An upright on top of a clinic station carries a swinging display arm on a sleeve whose shoulder must sit 476.5 mm above the upright's foot. Four M5 screws hold the sleeve, 18 mm below its shoulder and in line with the flange's four screws, so that the arm's swing ends where it should. The foot stands in a 9.5 mm steel flange, and three clamps, 19 mm high, grip it at 56, 121 and 169 mm above the foot, at any angle, to hold a computer box and a monitor; the clamps, the flange's hole and the sleeve can all be bored or turned to suit, up to 45 mm outside. A hand leaning on the display bends the upright with 390 N·m in any direction, and 12 are needed a year.

The load can come from any side and the clamps may sit at any angle, so a round tube suits both. The stock size of 41.3 × 3 mm fits the 45 mm limit.

The bending moment is the same over the whole height. In plain tube it gives 390 N·m / 3,220 mm³ = 121 MPa. Four 5.5 mm holes near the top, for the screws that hold the sleeve, raise that to 148 MPa. S355 leaves a factor of 2.4 there. The holes are 18 mm below the end and 90° apart, so no direction is weaker than another.

Sawn square to 476.5 mm, the tube's end itself is the seat for the sleeve's shoulder. The holes are drilled in a jig. The foot is welded into the flange with these holes in line with the flange's screws, and the post is then powder coated.

The model, in CadQuery:

```python
"""Post."""

from math import cos, radians, sin
import cadquery as cq

CLEAR = {3: 3.4, 4: 4.5, 5: 5.5, 6: 6.6, 8: 9, 10: 11, 12: 13.5}


def polar(r, angle, x=0, y=0):
    return x + r * cos(radians(angle)), y + r * sin(radians(angle))


def sideways(x, y, z, heading):
    return cq.Plane(origin=(x, y, z), xDir=(0, 0, -1), normal=(*polar(1, heading), 0))


POST_Z = 1329
BOOM_D = 41.275
BOOM_WALL = 3
BOOM_Z = 1868
KNUCKLE_LEG = 50
BUSH_FLANGE_T = 0.5
SLEEVE_COLLAR = 12
SLEEVE_SCREW_Z = -30
SLEEVE_SCREWS = (45, 135, 225, 315)
SWIVEL_DROP = KNUCKLE_LEG + BUSH_FLANGE_T  # from a boom's axis to the top of the sleeve that it turns in


def radial(d, z, angles=(90, 270)):
    return [sideways(*polar(d / 2, a), z, a) for a in angles]


def boom_tube(length, d=BOOM_D, *drillings):
    """Round tube along z; each drilling is a diameter and its places on the outside."""
    part = cq.Workplane("XY").circle(d / 2).circle(d / 2 - BOOM_WALL).extrude(length)
    for size, places in drillings:
        for place in places:
            part = part.cut(cq.Workplane(place).circle(size / 2).extrude(-d / 4))
    return part


def sleeve_holes(top):
    return CLEAR[5], radial(BOOM_D, top + SLEEVE_COLLAR + SLEEVE_SCREW_Z, SLEEVE_SCREWS)


POST_L = BOOM_Z - SWIVEL_DROP - SLEEVE_COLLAR - POST_Z

result = boom_tube(POST_L, BOOM_D, sleeve_holes(POST_L))
```
